- Closes one bay at the end of a machine's lower cabinet, against hands and dust. It is not opened in use.
- Opening between the aluminium profiles: 555 mm wide, 570 mm high.
- All four sides have a slot in line with the panel, 8.2 mm wide and 8.6 mm deep at that width.
- A rubber gasket fills the slot behind the panel and needs at least 3 mm.
- Screw heads lie in the same slots past the lower corners. They begin 8 mm outside the opening.
- It carries its own weight and is wiped down in a clean room.
- 36 a year.

The slots can hold the panel on all four sides, so it needs no holes or screws. A 5 mm ABS sheet leaves 3.2 mm of the 8.2 mm slot for the gasket, which presses it against the outer lip.

The panel laps 7.5 mm into each slot, 1.1 mm short of the 8.6 mm depth. That makes it 570 mm wide and 585 mm high overall. A plain rectangle of that size would land on the screw heads, which start 8 mm outside the opening, because its weight takes the lower edge down to the slot's floor at 8.6 mm. Each corner therefore has an 8 mm square notch. All four are alike, so the panel can go in either way up.

The lap stops short of the slot's floor because the panel needs room to grow. Over 585 mm ABS grows about 0.3 mm more than the aluminium frame when both warm by 10 °C. A lap of 8.5 mm would leave only 0.2 mm of play in the height, so the panel could jam and bow; 7.5 mm leaves 2.2 mm. With the panel down on the lower slot's floor, its upper edge still laps 6.4 mm.

The outline is routed from flat sheet. A laser would melt the edges of 5 mm ABS and give off toxic fumes, hydrogen cyanide among them. A 6 mm cutter leaves a 3 mm radius inside each notch, which stays clear of the screw heads. At 36 a year there is no case for a mould, and a flat panel has nothing to form.

The part in OpenSCAD (millimetres):

```openscad
// End panel.

$fn = 96;

POST = 60;
WIDTH = 1290;
BASE_Z = 110;
WAIST_Z = 800;
END_BAY = (WIDTH - 3 * POST) / 2;
LEG_H = WAIST_Z - BASE_Z;
LOWER_H = LEG_H - 2 * POST;
PANE_T = 5;
PANE_LAP = 7.5;  // 1.1 mm short of the slot's floor, so that the ABS can grow

// An opening with its laps into the slots round it, one on all four sides.
module lapped(width, height) {
    square([width + 2 * PANE_LAP, height - 1], center = true);
    square([width - 1, height + 2 * PANE_LAP], center = true);
}

width = END_BAY;
height = LOWER_H;

linear_extrude(height = PANE_T)
    lapped(width, height);
```
